A small underwater thruster needs a fairing over the front of its motor hub, to smooth the inflow and keep weed off the shaft's end. 240 are needed a year. Distances z are along the shaft, toward the nose.
- The hub's rim is 37 mm outside and 32 inside, and ends at z = 14.
- Inside it, two bosses end at z = 12.5, 12.5 mm either side of the axis at ±90°, with pilot holes for 2.2 x 13 screws.
- A 12 mm collar turns on the axis, and the shaft ends at z = 22.1.
- A fixed 6 mm post, 9.6 mm off the axis at 0°, rises to z = 26. A 6 mm lead leaves it outward at z = 22 and is already fitted when the fairing goes on.
- It is always flooded with seawater, and trapped air must escape.

The fairing has to pass over a lead that is already there, so its lead opening is a slot, 6.8 mm wide, that runs down to the rim. It drops on along the shaft and nothing is unsoldered.

I print it in PA12 nylon powder with the axis upright, which keeps it round. The wall is 2.5 mm, to match the hub's rim inside and out. A straight part runs to z = 22, past the collar, and a half ellipse closes it at z = 41, over the shaft's end.

Two pegs, 6.6 mm across, reach 1.5 mm into the hub. Their outer sides come within 0.2 mm of its 32 mm bore, so they centre the cone along the line through both. Across that line they would let it slide 2.2 mm; there the 2.2 mm screws hold it, to about 0.15 mm either way in their 2.5 mm holes. That is close enough for a fairing, without a separate spigot. The screws sit in wells 4.8 mm wide with their seats at z = 19.5. From there a 13 mm screw takes 6 mm of thread in the boss. A 2 mm hole at the tip lets the air out.

The model, in FreeCAD:

```python
"""Nose cone."""

import math

import FreeCAD as App
import Part
from FreeCAD import Vector

HUB_R = 18.5
HUB_WALL = 2.5
HUB_Z = (5.5, 14)
NOSE_Z = (22, 41)
POST_X = 9.6
NOSE_SCREW_R = 12.5
NOSE_SEAT_Z = 19.5
LEAD_Z = 22
GLAND_BORE = 6.5
AXIS_HOLE_R = 1


def nose_arc(wall):
    """Quarter ellipse in the XZ plane, from the axis hole down to the rim."""
    ellipse = Part.Ellipse(
        Vector(0, 0, NOSE_Z[1] - wall),
        Vector(HUB_R - wall, 0, NOSE_Z[0]),
        Vector(0, 0, NOSE_Z[0]),
    )
    start = math.asin(AXIS_HOLE_R / (HUB_R - wall))
    return Part.ArcOfEllipse(ellipse, start, math.pi / 2)


def bore(x, y, d, depth):
    return Part.makeCylinder(d / 2, depth, Vector(x, y, NOSE_Z[1] - depth))


NOSE_SCREWS = [(0, side * NOSE_SCREW_R) for side in (1, -1)]
NOSE_BOSS = (6.6, 12.5)

outer = nose_arc(0)
inner = nose_arc(HUB_WALL)
skirt = Part.makePolygon([
    outer.EndPoint,
    Vector(HUB_R, 0, HUB_Z[1]),
    Vector(HUB_R - HUB_WALL, 0, HUB_Z[1]),
    inner.EndPoint,
])
top = Part.LineSegment(inner.StartPoint, outer.StartPoint)
profile = Part.Wire([outer.toShape()] + skirt.Edges + [inner.toShape(), top.toShape()])
shell = Part.Face(profile).revolve(Vector(0, 0, 0), Vector(0, 0, 1), 360)

bosses = []
bores = []
for x, y in NOSE_SCREWS:
    # these enter the hub and centre the cone along y; the screws hold it along x
    bosses.append(Part.makeCylinder(NOSE_BOSS[0] / 2, HUB_Z[1] - NOSE_BOSS[1] + 0.5, Vector(x, y, NOSE_BOSS[1])))
    bosses.append(Part.makeCylinder(NOSE_BOSS[0] / 2 + 0.6, 14, Vector(x, y, HUB_Z[1])))
    bores.append(bore(x, y, 4.8, NOSE_Z[1] - NOSE_SEAT_Z))
    bores.append(bore(x, y, 2.5, NOSE_Z[1]))

cone = shell.multiFuse(bosses).removeSplitter()
for tool in bores:
    cone = cone.cut(tool)

slot_r = (GLAND_BORE + 0.3) / 2
slot_low = LEAD_Z - 12
slot_high = LEAD_Z
a = Vector(POST_X, -slot_r, slot_low)
b = Vector(POST_X, slot_r, slot_low)
c = Vector(POST_X, slot_r, slot_high)
d = Vector(POST_X, -slot_r, slot_high)
slot = Part.Wire([
    Part.Arc(a, Vector(POST_X, 0, slot_low - slot_r), b).toShape(),
    Part.LineSegment(b, c).toShape(),
    Part.Arc(c, Vector(POST_X, 0, slot_high + slot_r), d).toShape(),
    Part.LineSegment(d, a).toShape(),
])
cone = cone.cut(Part.Face(slot).extrude(Vector(HUB_R, 0, 0)))

result = cone.removeSplitter()
Part.show(result)
```
